- Leads 2.1 m³/s of air smoothly into a fan, and carries the fan's inlet guard.
- Datum: the inlet edge of the fan's steel ring; lengths run upstream.
- The ring is 485 mm outside and 473 mm inside, with four M6 threads 20 mm downstream of its edge.
- The guard ends in a steel hoop, 714 mm outside, that lies from 118 to 142 mm, with four M6 threads at 131 mm. It weighs about 9 kg.
- The motor's cable connector, with a 20 mm thread, must be mounted on it, outside the air stream and within reach.
- Sun, spray chemicals, knocks from branches, steady vibration.
- 320 a year.

Air that turns round a sharp edge breaks away and starves the blade tips. So the wall sweeps into the throat with a 75 mm radius on the air side, about 0.15 of the ring's diameter.

The collar is 491 mm inside and the ring's bore 473 mm. With a throat as wide as the collar, the ring's square edge would stand 9 mm into the stream, just ahead of the blades. So the throat closes in to 468 mm inside, which still covers that edge when the moulding comes out 1 % large. It stays so up to 13 mm short of the ring, then rounds off and steps out to the collar, 5 mm clear of the edge. The foam tape round the ring shuts the pocket behind the step, so the air runs straight on past it.

HDPE stands the chemicals and gives way to branches. For the sun it must be a UV-stabilised grade. At 320 a year rotational moulding suits a hollow round shape 730 mm across, with a simple mould. It is moulded with closed ends, which a router then opens. The wall is 5 mm all over. The mould parts lengthwise, to free the waist: outside, the throat is 23 mm narrower than the collar.

Such mouldings scatter by about 1 %, or 2.4 mm on the ring's radius. I therefore leave 3 mm of play round the ring, for foam tape to fill. The hoop gets the same, though the rim can come out 3.6 mm small there; the plastic must then stretch a little. The screw holes are 9 mm, for shoulder screws that seat on the steel and don't crush the plastic.

The collar overlaps the ring by 38 mm. The nearly flat back between rim and throat takes the connector, in a 20.5 mm hole.

The part in CadQuery (millimetres):

```python
"""Inlet cowl. z runs downstream, with the air; the ring's inlet edge, the brief's datum, lies at z = -70."""

import cadquery as cq

RING_D = 485
BAND = 32  # the collar ends this far upstream of the origin
SHELL = 5  # wall
SHELL_PLAY = 3
SHELL_HOLE = 9
COLLAR_R = RING_D / 2 + SHELL_PLAY + SHELL
COWL_R, COWL_FRONT, COWL_BACK, COWL_THROAT = 365, -212, -172, -139
COWL_BELL_R, COWL_EDGE_R = 70, 14
THROAT_R = 468 / 2 + SHELL  # covers the edge of the ring's 473 bore, even when the moulding is 1 % large
COWL_STEP_Z, COWL_STEP_R = -80, 3  # the step out to the collar; its inner face stays 5 short of the ring
COWL_SCREW_Z = -50
GUARD_SCREW_Z = -201
SOCKET_R = 328
SOCKET_D = 20


def outline(*corners):
    """A flat outline through corners (x, y); a third number rounds that corner."""
    points = [c[:2] for c in corners]
    s = cq.Sketch().polygon(points + points[:1])
    for x, y, radius in corners:
        if radius:
            s = s.vertices(cq.selectors.NearestToPointSelector((x, y, 0))).fillet(radius).reset()
    return s


def sides(corners, t):
    """Both faces of a wall t thick that lies to the left of a line of corners (x, y, inside radius)."""
    points = [cq.Vector(c[0], c[1]) for c in corners]
    ways = [(b - a).normalized() for a, b in zip(points, points[1:])]
    near, far = [], []
    for corner, p, a, b in zip(corners, points, ways[:1] + ways, ways + ways[-1:]):
        q = p + cq.Vector(-a.y - b.y, a.x + b.x) * (t / (1 + a.dot(b)))
        r, left = corner[2] if len(corner) > 2 else 0, a.cross(b).z > 0
        near.append((p.x, p.y, r and r + t * left))
        far.append((q.x, q.y, r and r + t * (not left)))
    return near, far


def band(corners, t):
    """The section of such a wall."""
    near, far = sides(corners, t)
    return outline(*near, *far[::-1])


def wall_hole(plane, d, wall):
    """A hole through one wall, from a place on its outside."""
    return cq.Workplane(plane).circle(d / 2).extrude(wall + 2, both=True)


COWL_LINE = [(COWL_R, COWL_FRONT), (COWL_R, COWL_BACK, COWL_EDGE_R - SHELL), (THROAT_R, COWL_THROAT, COWL_BELL_R),
             (THROAT_R, COWL_STEP_Z, COWL_STEP_R), (COLLAR_R, COWL_STEP_Z, COWL_STEP_R), (COLLAR_R, -BAND)]
COWL_SLOPE = (COWL_THROAT - COWL_BACK) / (COWL_R - THROAT_R)
SOCKET = cq.Plane((0, SOCKET_R, COWL_BACK + (COWL_R - SOCKET_R) * COWL_SLOPE), (1, 0, 0), (0, COWL_SLOPE, 1))


def make_inlet_cowl():
    cowl = cq.Workplane("XZ").placeSketch(band(COWL_LINE, SHELL)).revolve(360, (0, 0, 0), (0, 1, 0))
    for radius, z, start in [(COLLAR_R, COWL_SCREW_Z, 45), (COWL_R, GUARD_SCREW_Z, 0)]:
        hole = wall_hole(cq.Plane.named("YZ", (radius, 0, z)), SHELL_HOLE, SHELL)
        for k in range(4):
            cowl = cowl.cut(hole.rotate((0, 0, 0), (0, 0, 1), start + 90 * k))
    return cowl.cut(wall_hole(SOCKET, SOCKET_D + 0.5, SHELL))


result = make_inlet_cowl()
```
